Users level an underwater vehicle by adding or removing small weights at the front of its skids. I need that weight: one piece for both sides, about 60 g in water, stacked up to five deep.

Datum: the rear of two M5 thumb screws; ahead and up. The front screw is at (74, 25).

The weight lies flat on the frame and must not stand past its edges, or it will catch:

- lower edge from (10, −23) to (90, −1), where a 22 mm radius rounds the corner to the front edge
- upper edge from (10, 18) to (57, 31)
- front edge about (100, 37)
- behind the points at 10, the lower and upper edges run level

Five together may be 12 mm thick. They sit in sea water against anodised aluminium and get dropped on deck. A zinc anode is bonded to the frame. 1,200 a year.

Stainless 316 is dense, tough and needs no coating. Where the frame's anodising is scratched it would eat into the aluminium, so it relies on the zinc anode, which must be replaced before it is used up. Lead would be thinner, but it dents and nobody wants to handle it.

At 2 mm a stack of five is 10 mm thick. The outline follows the skid's curve just inside its edges and covers about 4,390 mm². That makes 8.8 cm³, or 70 g in air and 61 g in water.

Two 5.5 mm holes pass the M5 screws with enough play for wet hands. The plate is flat and has no countersinks, so either face can lie inward and the same part serves left and right.

At 1,200 a year it is laser-cut from sheet, which needs no tool. The corners are rounded, at least 3 mm, and the plates are tumbled to take off the burr.

The part in CadQuery (millimetres):

```python
"""Trim plate. x runs aft and y up; the rear screw, the brief's datum, is at (-102.5, 23)."""

import cadquery as cq

TRIM_T = 2
TRIM_SCREWS = [(-176.5, 48), (-102.5, 23)]
CLEARANCE = {2: 2.4, 2.5: 2.9, 3: 3.4, 4: 4.5, 5: 5.5, 6: 6.6}


def trim_plate(screws, *corners):
    """A plate through corners (u, v); a third value rounds that corner."""
    plate = cq.Workplane("XY").polyline([c[:2] for c in corners]).close().extrude(TRIM_T)
    for u, v, r in (c for c in corners if len(c) > 2):
        plate = plate.edges(cq.selectors.NearestToPointSelector((u, v, TRIM_T / 2))).fillet(r)
    return (
        plate.faces(">Z")
        .workplane(origin=(0, 0, 0))
        .pushPoints(screws)
        .hole(CLEARANCE[5])
    )


result = trim_plate(TRIM_SCREWS, (-201, 60, 3), (-191, 23, 16), (-113, 1, 30), (-82, 1, 3), (-82, 40, 3), (-113, 40, 20), (-162, 53, 6), (-166, 60, 3))
```
